Twenty-five times a year we need the central fastener of a work arbor. It screws into an M12 hole, threaded 17 mm deep, in the top of a steel shank; take that top as the datum. A flange 9 mm thick, a spacer of 65 mm and a disc of 6 mm are threaded over it, with bores of 12.5, 12.2 and 16 mm. A 9 mm nut closes the stack at 80 mm and is tightened to 20 N·m. The outer end stays exposed to cutting oil and to hands, and must be easy to fit and remove with a common tool.

At 20 N·m an M12 thread pulls about 20/(0.2 × 0.012) = 8.3 kN, which is 99 MPa over its 84 mm² of stress area. Stainless 303 carries that, turns freely and doesn't rust where the end is exposed.

The stud is 109 mm long. With 14 mm screwed into the shank it stops short of the end of the thread and stands 95 mm out, 6 mm past the nut. No shoulder holds it there, so it is set to that height with low-strength thread locker, which keeps it from turning with the nut and still lets a hexagon key undo it. The outer thread is 20 mm long and so begins 75 mm up, 5 mm below the disc's front face, so the nut always reaches the disc before it runs out of thread. The lower thread is 18 mm. Between them the bar stays plain at 12 mm and slides through the spacer's bore.

The outer end has a 2.5 mm rounded edge for hands, and a 5 mm hexagon socket, 5 mm deep, to turn it with an ordinary key.

CAD program (OpenSCAD, mm):

```openscad
// Centre stud, standing on its inner end at z = 0; the shank's top is at z = 14.

$fn = 96;
eps = 0.01;

POINT = 0.3;  // height of a 118 degree drill point, in diameters
CENTRE_D = 12;
CENTRE_L = 109;
CENTRE_DOME = 2.5;
CENTRE_LEAD = 1.2;
CENTRE_HEX = 5;
CENTRE_HEX_DEPTH = 5;

// Drilled hole with its mouth at z = 0
module drilled(d, depth) {
    rotate_extrude()
        polygon([
            [0, eps],
            [0, -depth - POINT * d],
            [d / 2, -depth],
            [d / 2, eps]
        ]);
}

module stud() {
    crown = [for (a = [0 : 360 / $fn : 90])
        [CENTRE_D / 2 - CENTRE_DOME + CENTRE_DOME * cos(a),
         CENTRE_L - CENTRE_DOME + CENTRE_DOME * sin(a)]];

    rotate_extrude()
        polygon(concat(
            [
                [0, CENTRE_L],
                [0, 0],
                [CENTRE_D / 2 - CENTRE_LEAD, 0],
                [CENTRE_D / 2, CENTRE_LEAD]
            ],
            crown
        ));
}

difference() {
    stud();

    translate([0, 0, CENTRE_L])
        drilled(CENTRE_HEX, CENTRE_HEX_DEPTH + 1.5);

    // Hex socket, sized across its flats
    translate([0, 0, CENTRE_L - CENTRE_HEX_DEPTH])
        cylinder(r = (CENTRE_HEX / 2 + 0.02) / cos(30), h = CENTRE_HEX_DEPTH + eps, $fn = 6);
}
```
